At the front of a ride-on cleaning machine, a moulded bumper and the moulded hood above it need one firm seat between them, 300 a year. Measure x from the centre plane and y forward from the rear axle. The seat is carried by two 16 mm posts at x ±120, y 866, and by the top edges of two 6 mm side plates at x 224 to 230, y 640 to 690, all ending level with the bumper's top. The bumper's flat top rim begins at about y 935 on the nose; the hood's floor is open inside y 872 and x ±200, and must lie flat on the seat. The seat carries both covers' weight and the bumper's knocks at walking pace, indoors.

Two narrow rims have to meet on one level, so a flat horseshoe does the job. I cut it by laser from 5 mm S235 and weld it to the posts and side plates before the frame is powder coated.

It is 104 mm wide at the nose, enough to reach under the hood's floor and over the bumper's rim. The arms run back to y 640, where they land on the side plates.

Four M6 screws go down into the bumper at x ±45, y 948 and x ±253, y 705. Their heads are countersunk, because the hood lies on the same face. The countersink is 3.7 mm deep, which the 5 mm plate can take. Four M6 threads for the hood are tapped straight into the plate at x ±80, y 893 and x ±218, y 745. That gives five turns of thread and saves weld nuts.

CAD program (CadQuery, mm):

```python
"""Rim plate. The front points to -y, so the y 948 above is -948 here; the origin is on the floor under the rear axle."""

import cadquery as cq

BUMPER_TOP = 404
HOOD_FOOT = 409

CLEAR = {3: 3.4, 4: 4.5, 5: 5.5, 6: 6.6, 8: 9, 10: 11}
SIDES = (1, -1)

RIM_T = HOOD_FOOT - BUMPER_TOP
BUMPER_SCREWS = [(s * x, y) for x, y in ((45, -948), (253, -705)) for s in SIDES]
HOOD_SCREWS = [(s * x, y) for x, y in ((80, -893), (218, -745)) for s in SIDES]

outer, inner = [(0, -963), (112, -951), (196, -896), (246, -815), (268, -720), (268, -664), (205, -640)], [(205, -700), (182, -800), (112, -850), (0, -858)]
points = outer + inner + [(-x, y) for x, y in (outer[1:] + inner[:-1])[::-1]]
radii = [200, 150, 150, 150, 100, 6, 6, 100, 100, 100, 100, 100, 100, 100, 6, 6, 100, 150, 150, 150]

plate = cq.Workplane("XY", origin=(0, 0, BUMPER_TOP)).polyline(points).close().extrude(RIM_T)
for (x, y), r in zip(points, radii):
    corner = cq.selectors.NearestToPointSelector((x, y, BUMPER_TOP + RIM_T / 2))
    plate = plate.edges("|Z").edges(corner).fillet(r)

result = (
    plate
    .faces(">Z").workplane(origin=(0, 0, HOOD_FOOT))
    .pushPoints(BUMPER_SCREWS).cskHole(CLEAR[6], 2 * 1.12 * 6, 90)
    .faces(">Z").workplane(origin=(0, 0, HOOD_FOOT))
    .pushPoints(HOOD_SCREWS).hole(6)
)
```
